- Body of an air-displacement pipetting head: 96 cylinders, 12 x 8 at 9 mm pitch. 150 a year.
- Datum: middle of the array; top face as height 0.
- Pistons: 4 mm across, guided above the block; their lower ends move between heights -5.3 and -31.3. Each runs through a 4 x 1.5 mm O-ring, to be squeezed 10 to 20% and held down by a plate on the top face. This plate sits on the guide rods and is 109.8 mm wide; it centres the head between the arms, which are 110 mm apart.
- Nozzles: M4 x 0.5 stubs, 5 mm long, screwed in from below up to a shoulder.
- Four 6 mm guide rods stand at (±27, ±40).
- Four 4 mm stripper bolts slide through at (±45, ±40), each in a 6 mm spring fitted 24 mm long, its top at height 5.
- Two 12 mm arms stand on the top face at x = ±61; their front ends are at y = -40. The head slides on from the front and must return to the same place after service.
- Load: 800 N upward on the nozzles.

Piston travel sets the height. From the bottom up, 7 mm of nozzle thread, 1.7 mm of clearance, 26 mm of travel, 3.4 mm below the seal and a 1.9 mm gland add up to 40 mm. Strength doesn't decide it: 800 × 122 / 4 / ((92 - 8 × 7) × 40² / 6) is under 3 MPa.

The block is milled from 6061-T6, 134 x 92 mm, with all holes placed from one datum. Bores are 4.5 mm, so the pistons touch only their seals and guides. Each gland is 6.6 mm across: (1.5 - 1.3) / 1.5 = 13% squeeze. Its mouth opens to 7 mm, the free ring's outside, and 2 mm of wall remains between mouths.

Rods and stripper bolts stand between columns, where the walls are thicker. Spring pockets are 19 mm deep.

Four M4 screws hold the block to the arms from below, with sunk heads. Two 4 mm pins stop against the arms' front ends and restore the position from front to back. Sideways the seal plate does so, with 0.2 mm of play between the arms.

CAD program (FreeCAD, mm):

```python
"""Cylinder block. Here z = 0 is its underside; the top face, height 0 in the brief, is z = 40. Names that end in _Z are heights in the machine."""

import FreeCAD as App
import Part
from FreeCAD import Vector
import math

PLATE = 12
DOWEL_D, DOWEL_L, DOWEL_FIT, DOWEL_PROUD = 4, 12, 3.99, 5
PITCH, COLUMNS, ROWS = 9, 12, 8
CHANNELS = [Vector((i - (COLUMNS - 1) / 2) * PITCH, (j - (ROWS - 1) / 2) * PITCH, 0) for j in range(ROWS) for i in range(COLUMNS)]
TIP_SEAT = 7
CONE_Z = 320
STUB_D = 4
STUB_SEAT = 7
STRIPPER_T = 5.5
STRIPPER_Z = CONE_Z + TIP_SEAT + 0.5
BLOCK_Z, BLOCK_H, BORE_D = STRIPPER_Z + STRIPPER_T, 40, 4.5
GLAND = (6.6, 1.9)
GLAND_LEAD = 0.2
HEAD_W, HEAD_D, HEAD_R, EDGE_Y = 67, 46, 6, 40
ARM_X = HEAD_W - PLATE / 2
ARM_Z = BLOCK_Z + BLOCK_H
ROD_D = 6
ROD_SEAT = 12
ROD_FIT = ROD_D + 0.03
BOLT_D = 4
SPRING_POCKET = (7.5, 19)
UP = Vector(0, 0, 1)
DOWN = Vector(0, 0, -1)


def grid(w, h):
    return [Vector(i * w / 2, j * h / 2, 0) for i in (-1, 1) for j in (-1, 1)]


def both(x, others):
    return [Vector(s * x, v, 0) for s in (-1, 1) for v in others]


class Row:
    def __init__(self, d, length, grip, way, seats):
        self.d = d
        self.length = length
        self.grip = grip
        self.way = way
        self.seats = seats


THREAD_PITCH = {3: 0.5, 4: 0.7, 5: 0.8, 6: 1}
CLEARANCE = {2.9: 3.4, 3: 3.4, 3.5: 3.9, 4: 4.5, 4.8: 5.3, 5: 5.5, 6: 6.6}
COUNTERBORE = {3: 6.5, 4: 8, 5: 10}


def row_z(d, length, grip, way, z, points):
    return Row(d, length, grip, way, [p + Vector(0, 0, z) for p in points])


RODS = grid(6 * PITCH, 2 * EDGE_Y)
BOLTS = grid(10 * PITCH, 2 * EDGE_Y)
BLOCK_SCREWS = row_z(4, 45, 35, DOWN, ARM_Z - 35, grid(2 * ARM_X, 60))
SEAL_SCREWS = row_z(3, 10, 2.5, UP, ARM_Z + 2.5, grid(3 * PITCH, 2 * EDGE_Y))
HEAD_PINS = row_z(DOWEL_D, DOWEL_L, 0, UP, ARM_Z + DOWEL_PROUD, both(ARM_X, [-EDGE_Y - DOWEL_D / 2]))


def holes(shape, places, d, top, bottom, way=UP):
    """Cuts a round hole at each place, between two heights on its axis."""
    return shape.cut([Part.makeCylinder(d / 2, top - bottom, p + way * bottom, way) for p in places])


def screw_holes(shape, z, sunk=(), blind=(), pins=()):
    """Cuts the holes for rows of screws into the piece that stands at this height."""
    def seats(row):
        return [seat - Vector(0, 0, z) for seat in row.seats]
    for row in sunk:
        shape = holes(shape, seats(row), CLEARANCE[row.d], 0, -row.grip, row.way)
        shape = holes(shape, seats(row), COUNTERBORE[row.d], row.d + 2, 0, row.way)
    for row in pins:
        shape = holes(shape, seats(row), DOWEL_FIT, 0, -row.length - 1, row.way)
        shape = holes(shape, seats(row), row.d - 0.2, 0, -row.length - 2, row.way)
    for row in blind:
        pitch = THREAD_PITCH[row.d]
        shape = holes(shape, seats(row), row.d, -row.grip, -row.length - 2 * pitch, row.way)
        shape = holes(shape, seats(row), row.d - pitch, -row.grip, -row.length - 5 * pitch, row.way)
    return shape


part = Part.makeBox(2 * HEAD_W, 2 * HEAD_D, BLOCK_H, Vector(-HEAD_W, -HEAD_D, 0))
part = part.makeFillet(HEAD_R, [e for e in part.Edges if e.BoundBox.ZLength > BLOCK_H / 2])
part = holes(part, CHANNELS, STUB_D, STUB_SEAT, 0)
part = holes(part, CHANNELS, BORE_D, BLOCK_H, STUB_SEAT)

# The 60 degree lead runs on below the gland's floor, into the bore
part = holes(part, CHANNELS, GLAND[0], BLOCK_H, BLOCK_H - GLAND[1])
lead_r = GLAND[0] / 2 + GLAND_LEAD
lead_h = lead_r / math.tan(math.radians(60 / 2))
part = part.cut([Part.makeCone(lead_r, 0, lead_h, p + Vector(0, 0, BLOCK_H), DOWN) for p in CHANNELS])

part = holes(part, RODS, ROD_FIT, BLOCK_H, BLOCK_H - ROD_SEAT)
part = holes(part, RODS, ROD_D - 0.2, BLOCK_H, BLOCK_H - ROD_SEAT - 1)
part = holes(part, BOLTS, BOLT_D + 0.2, BLOCK_H, 0)
part = holes(part, BOLTS, SPRING_POCKET[0], BLOCK_H, BLOCK_H - SPRING_POCKET[1])
part = screw_holes(part, BLOCK_Z, sunk=[BLOCK_SCREWS], blind=[SEAL_SCREWS], pins=[HEAD_PINS])

result = part.removeSplitter()
Part.show(result)
```
